Between the first segment and the tip of a prosthetic middle finger we need a short link, 50 a year, for dry indoor use.

Measure from the rear joint's centre: Y forwards, Z to the finger's back. The front joint is at Y26, and its middle plane leans 17.5° forwards at the top. Each joint is an elastic strip, 11 mm wide, with a hollow 5 mm bead and a 2 mm web that must bend freely within 2.6 mm of the joint's centre. Bead centres: (Y5.4,Z1.2), web rising 6° forwards, and (Y20.7,Z1.5), web falling 11.5°. The strips go in sideways by hand and must stay in.

At full curl the gripping-side faces lean 51° forwards from the rear joint and 41.5° back from the front one. A 0.8 mm cord under up to 59 N passes from (Y5.7,Z−4.3) to (Y22.6,Z−3.4). A 9 x 7 x 1.5 mm grip pad is glued between those faces. Neighbouring sections, width by height: 19.5 x 20 mm behind, 18 x 16.5 mm ahead.

Only 26 mm separates the joints, and two bead seats, a cord and a pad must share it. The link is printed in PLA.

The seats are 4.9 mm round, a 0.1 mm squeeze on the beads, and leave 10.5 mm of plastic between their back walls. They open on opposite sides. In each mouth a 0.8 mm catch with a 30° ramp lets the hollow bead in and stops it with a square face.

The oval body follows its neighbours' sections. Its front end tilts progressively to 17.5°, parallel to the joint's middle plane, so the back reaches about 2 mm further forwards over the joint.

On the gripping side the 51° and 41.5° bevels take most of the length. Sinking the pad's seat by 0.8 mm widens the flat between them to about 8 mm, enough for the 7 mm pad. A 2.2 mm bore carries the cord.

The model, in CadQuery:

```python
"""Middle middle."""

import math
import cadquery as cq

BENDS = (24, 30, 35)  # curl of each joint as drawn; the first is twice the angle between the base hinge and the base segment
LENGTHS = (43, 26, 29)
WIDTHS = (20.5, 19.5, 18, 16)  # at each joint and near the tip
HEIGHTS = (25, 20, 16.5, 15)
FINGER_TRAVEL = (80, 90, 60)  # whole range of each joint
BACK = 0.2  # the share of that range that the cord has already wound in; the hinges spring open by it
SEGMENT_FULLNESS = 2.5  # 2 would be an ellipse
SWELL = [(0, 0.9), (0.05, 0.97), (0.15, 1.01), (0.35, 1.03), (0.6, 1.03), (0.82, 1.02), (0.94, 0.99), (1, 0.93)]
BEVEL_GAP = 0.3  # left between a palm-side bevel and the hinge's middle plane
CORD_BORE = 2.2
CORD_ARM, TIP_CORD_ARM = 0.28, 4.3  # the first is a share of the joint's height

HINGE_WIDTH = 11
BEAD = 5
REACH = 5.5  # from the middle to a bead's centre
WEB = 2
FREE = 2.6  # from the middle to where the slot grips the web
FACE = 0.8  # from the middle to a segment's end face
BEAD_GRIP = 0.1
SLOT_PLAY = 0.25
SLOT_FLARE = 20
CATCH_H, CATCH_LAND, CATCH_RAMP = 0.8, 0.4, 30

PAD_WIDTH = 9
PAD_FLAT = 7  # length of the flat part
PAD_CORNER, PAD_SINK = 2, 0.8


def turned(y, z, angle):
    """A frame at (0, y, z), turned about X."""
    return cq.Location((0, y, z), (1, 0, 0), angle)


def spot(place, point):
    return cq.Vector(*(place * cq.Location(point)).toTuple()[0])


def tan(degrees):
    return math.tan(math.radians(degrees))


def preload(k):
    """How far hinge k is bent as drawn; with the cord paid out, the joint opens by this."""
    return FINGER_TRAVEL[k] * BACK


def curl(k):
    """How much further joint k curls."""
    return FINGER_TRAVEL[k] - preload(k)


def slot_frame(k, side):
    """The slot before (-1) or beyond (1) hinge k, in that hinge's frame, turned about the middle of its grip so that the hinge is straight when the digit is open."""
    middle = side * (FREE + REACH) / 2
    return turned(middle, 0, -side * preload(k) / 2) * cq.Location((0, -middle, 0))


def cord_mouth(k, side):
    """Where the cord's bore opens in the bevel before (-1) or beyond (1) hinge k, in that hinge's frame."""
    arm = TIP_CORD_ARM if k == 2 else CORD_ARM * HEIGHTS[k]
    return 0, side * (BEVEL_GAP + arm * tan(curl(k) / 2)), -arm


def oval(plane, width, height, fullness):
    """A closed superellipse on the plane."""
    turns = [math.radians(15 * i - 90) for i in range(24)]
    radii = [(abs(math.cos(t)) ** fullness + abs(math.sin(t)) ** fullness) ** (-1 / fullness) for t in turns]
    points = [plane.toWorldCoords((width / 2 * r * math.cos(t), height / 2 * r * math.sin(t))) for t, r in zip(turns, radii)]
    return cq.Wire.assembleEdges([cq.Edge.makeSpline(points, periodic=True, parameters=list(range(25)))])


def bore(start, end, d=CORD_BORE, past=3):
    along = (end - start).normalized()
    plane = cq.Plane(start - along * past, (1, 0, 0), along)
    return cq.Workplane(plane).circle(d / 2).extrude((end - start).Length + 2 * past)


def flared_slot(side, half, end):
    """The corners of a slot that grips from the free web to its end; its mouth flares so that the web bends freely."""
    flare = half + (FREE + FACE) * tan(SLOT_FLARE)
    edge = [(side * end, half), (side * FREE, half), (-side * FACE, flare)]
    return edge + [(y, -z) for y, z in reversed(edge)]


def keyhole(side):
    """The room for a bead and its half of the web: closed toward -side, open toward side, where the catch stands behind the hinge's end."""
    end, back = HINGE_WIDTH / 2 + SLOT_PLAY, REACH + (BEAD - BEAD_GRIP) / 2
    catch = [(end, back + 1), (end, back - CATCH_H), (end + CATCH_LAND, back - CATCH_H), (end + CATCH_LAND + (CATCH_H + 1) / tan(CATCH_RAMP), back + 1)]
    origin = (-side * end, 0, 0)
    web_room = cq.Workplane("YZ", origin=origin).polyline(flared_slot(side, WEB / 2, REACH)).close().extrude(side * 30)
    bead_room = cq.Workplane("YZ", origin=origin).moveTo(side * REACH, 0).circle((BEAD - BEAD_GRIP) / 2).extrude(side * 30)
    stop = cq.Workplane("XY").polyline([(side * x, side * y) for x, y in catch]).close().extrude(BEAD, both=True)
    return web_room.union(bead_room).cut(stop)


def pad_layer(top, bottom):
    """A layer in a pad's outline. The glued face is z = 0, flat before y = 0."""
    return (
        cq.Workplane("XY")
        .box(PAD_WIDTH, PAD_FLAT, top - bottom, centered=(True, False, False))
        .edges("|Z")
        .fillet(PAD_CORNER)
        .translate((0, -PAD_FLAT, bottom))
    )


def pad_room():
    """What a segment loses to seat its pad; the ends slope, to print without support."""
    start, end = -PAD_FLAT - SLOT_PLAY, SLOT_PLAY
    return (
        cq.Workplane("YZ")
        .polyline([(start, 0), (end, 0), (end + 5, -5), (end + 5, -6), (start - 6, -6)])
        .close()
        .extrude(15, both=True)
    )


def bevel(travel, side):
    """What a segment loses on its palm side, so that the joint can curl through its travel."""
    corners = [(-side * 10, 0), (side * BEVEL_GAP, 0), (side * (BEVEL_GAP + 20 * tan(travel / 2)), -20), (-side * 10, -20)]
    return cq.Workplane("YZ").polyline(corners).close().extrude(20, both=True)


def segment_skin(k):
    start, end = FACE, LENGTHS[k] - FACE
    lip = BENDS[k + 1] / 2  # the back reaches forward over the last joint
    sections = []
    for t, swell in SWELL:
        plane = cq.Plane(turned(start + (end - start) * t, 0, 90 - lip * t))
        width, height = ((sizes[k] + (sizes[k + 1] - sizes[k]) * t) * swell for sizes in (WIDTHS, HEIGHTS))
        sections.append(oval(plane, width, height, SEGMENT_FULLNESS))
    return sections


def underside(skin, y):
    """The z of a segment's palm side, y along it."""
    points = [section.startPoint() for section in skin]
    a, b = next((a, b) for a, b in zip(points, points[1:]) if b.y >= y)
    return a.z + (b.z - a.z) * (y - a.y) / (b.y - a.y)


def pad_frame(skin, k):
    """The pad of segment k, in that segment's frame; a flat one lies midway between the two bevels."""
    length = LENGTHS[k]
    rear_bevel, front_bevel = (-underside(skin, length * share) * tan((curl(j) + BENDS[j]) / 2) for j, share in ((k, 0.35), (k + 1, 0.7)))
    y = (rear_bevel + length - front_bevel + PAD_FLAT) / 2
    rear, front = underside(skin, y - PAD_FLAT), underside(skin, y)
    return turned(y, front + PAD_SINK, math.degrees(math.atan2(front - rear, PAD_FLAT)))


k = 1

rear = turned(0, 0, BENDS[k] / 2)
front = turned(LENGTHS[k], 0, -BENDS[k + 1] / 2)
cord_in = spot(rear, cord_mouth(k, 1))
cord_out = spot(front, cord_mouth(k + 1, -1))
skin = segment_skin(k)
seat = pad_frame(skin, k)

result = (
    cq.Workplane(obj=cq.Solid.makeLoft(skin))
    .union(cq.Workplane(obj=pad_layer(3, -0.5).val().moved(seat)))
    .cut(cq.Workplane(obj=pad_room().val().moved(seat)))
    .cut(cq.Workplane(obj=bevel(curl(k), 1).val().moved(rear)))
    .cut(cq.Workplane(obj=keyhole(1).val().moved(rear * slot_frame(k, 1))))
    .cut(cq.Workplane(obj=bevel(curl(k + 1), -1).val().moved(front)))
    .cut(cq.Workplane(obj=keyhole(-1).val().moved(front * slot_frame(k + 1, -1))))
    .cut(bore(cord_in, cord_out))
)
```
